- First piece of the arm that holds a spray gun out sideways from a robot's tool face.
- Datum: the point where the tool axis meets the gun arm's axis, at right angles.
- Toward the robot: a flat aluminium flange, 110 mm across, with a 40 mm hole on the tool axis. Its face is 38 mm from the datum.
- Toward the gun: an aluminium socket, 60 mm outside and 40 mm inside, on the gun arm's axis, cut at 45° through the datum.
- Hoses may come through the flange and must be able to turn into the socket.
- Static moment: 40 N m at most.
- Solvent and paint; 300 a year.

Hoses need an open way round the corner, which a solid block would have to be bored for from two sides. A length of tube gives it at once. I use 60 by 40 mm aluminium tube, the same section as the socket, so the two mitred ends match all round and one stock size serves both.

One end is sawn square and meets the flange 38 mm from the datum. The other is sawn at 45° through the datum. That leaves 8 mm of tube on the inside of the corner and 68 mm on the outside. Both ends are TIG welded, and 6061 takes that well. The mitre comes first, while it is open all round. With the flange in place only 8 mm lies between it and the socket, too little for a torch, so there the flange's seam is welded from inside, through the 40 mm hole, and dressed smooth for the hoses.

Strength is no concern: the section modulus is about 17,000 mm³, so 40 N m makes 2.4 MPa, far below even the softened metal beside a weld. Two saw cuts alone would leave a sharp edge in the bore on the inside of the corner, where the hoses bend and rub, and it would chafe them. So I round it to a radius of 3 mm at the middle, and wider toward the sides, with a half-round file through the open end, after the mitre is welded and before the flange goes on. The round runs across the seam: half of it lies in this piece, and the matching half is asked of the socket's designer. Both are filed in one go.

CAD program (CadQuery, mm):

```python
"""Boom stub. Thick tube along Z, mitred at the origin."""

import cadquery as cq

TOOL_FACE = 72
BOOM_DROP = 118
BOOM_KNEE = 60
BOOM = 40
HOSE_ROUND = 3  # radius of the bore's edge on the inside of the corner; filed together with the socket's half, once the mitre is welded


def hose_bend():
    """A bent rod, 0.1 clear of the bore all round, that rounds the edge on the inside of the corner."""
    r = BOOM / 2 - 0.1
    bend = r + HOSE_ROUND
    return (
        cq.Workplane(cq.Plane((0, 0, bend), (-1, 0, 0), (0, 0, 1)))
        .circle(r)
        .revolve(90, (-bend, 0, 0), (-bend, 1, 0))
    )


length = BOOM_DROP - (TOOL_FACE + 8)

reach = 2 * BOOM_KNEE
mitre = (
    cq.Workplane("XZ")
    .polyline([(-reach, -reach), (reach, -reach), (reach, reach)])
    .close()
    .extrude(BOOM_KNEE, both=True)
)

tube = (
    cq.Workplane("XY", origin=(0, 0, -BOOM_KNEE))
    .circle(BOOM_KNEE / 2)
    .circle(BOOM / 2)
    .extrude(BOOM_KNEE + length)
    .cut(mitre)
    .cut(hose_bend())
)

result = tube
```
